- Pushes a rice seedling off the planting claw into the mud, once per turn, up to 400 times a minute.
- Datum: a point on the rod's line beside the arm's pivot, with the rod drawn back. Positive is toward the claw.
- It slides 18 mm forward in a bronze guide of 8.05 mm bore, from 44 to 58 mm, with a wiper.
- A compression spring of 8 mm outside and 5.8 mm inside diameter sits behind it, from −32 to 3 mm. It pushes with about 40 N and must not buckle.
- A rocker draws the rod back by a 4 mm cross pin at 8 mm.
- A 3 mm thick stainless pusher plate is fixed for good, with its rear face at 103 mm. Its hole is 6.1 mm.
- Behind the guide the housing is an open chamber, with room for the rocker and the cross pin. Only a shallow 9 mm bore at its rear wall seats the spring.
- The front end works in mud and water.
- 1,200 a year.

The front of the rod leaves the guide wet and comes back through a wiper, so rust would ruin both. Stainless 304 avoids that and can be welded to the pusher.

I turn it from 8 mm bright bar and leave the middle at bar size, so the sliding surface needs no cutting. This 8 mm part runs from 3 to 103 mm and stays in the guide over the whole 18 mm stroke.

Behind it a 5.5 mm tail reaches back to −30 mm. It passes inside the spring and keeps it straight, and the step at 3 mm takes the spring's push. With the rod fully forward the tail ends at −12 mm and leaves the last 20 mm of the spring bare. That is about three times the spring's mean diameter of 6.9 mm, too short to buckle. The 4 mm cross hole lies 5 mm ahead of that step, in the full diameter, with 2 mm of steel on each side of the pin.

In front, a 6 mm spigot, 3 mm long, enters the pusher. Its shoulder sets the plate square, and the end is welded flush.

CAD program (FreeCAD, mm):

```python
"""Push rod."""

import math

import FreeCAD as App
import Part
from FreeCAD import Vector

LEAD_IN = 0.5
ROD_LINE = 44  # push rod above the arm's axis
CLAW_TIP = 125


def tan(angle):
    return math.tan(math.radians(angle))


def turned(profile):
    """A profile of (radius, height) revolved about Z."""
    points = [Vector(r, 0, z) for r, z in profile]
    face = Part.Face(Part.makePolygon(points + points[:1]))
    return face.revolve(Vector(0, 0, 0), Vector(0, 0, 1), 360)


def shaft(start, *steps):
    """Steps of (diameter, end) along Z, with a lead-in at both ends."""
    profile, z = [], start
    for d, end in steps:
        profile += [(d / 2, z), (d / 2, end)]
        z = end
    first, last = profile[0][0], profile[-1][0]
    profile = [(first - LEAD_IN, start), (first, start + LEAD_IN), *profile[1:-1], (last, z - LEAD_IN), (last - LEAD_IN, z)]
    return turned(profile + [(0, z), (0, start)])


def cross_hole(d, height):
    return Part.makeCylinder(d / 2, 120, Vector(0, -60, height), Vector(0, 1, 0))


ROCKER_PIVOT = (16, 16)
ROCKER_ARMS = (16, ROD_LINE - ROCKER_PIVOT[1])
ROCKER_SWING = 32
ROD_PIN_X = ROCKER_PIVOT[0] - ROCKER_ARMS[1] * tan(ROCKER_SWING / 2)
SPRING_SEAT = -32

p = shaft(SPRING_SEAT + 2, (5.5, ROD_PIN_X - 5), (8, CLAW_TIP - 22), (6, CLAW_TIP - 19))
p = p.cut(cross_hole(4, ROD_PIN_X))

result = p
Part.show(result)
```
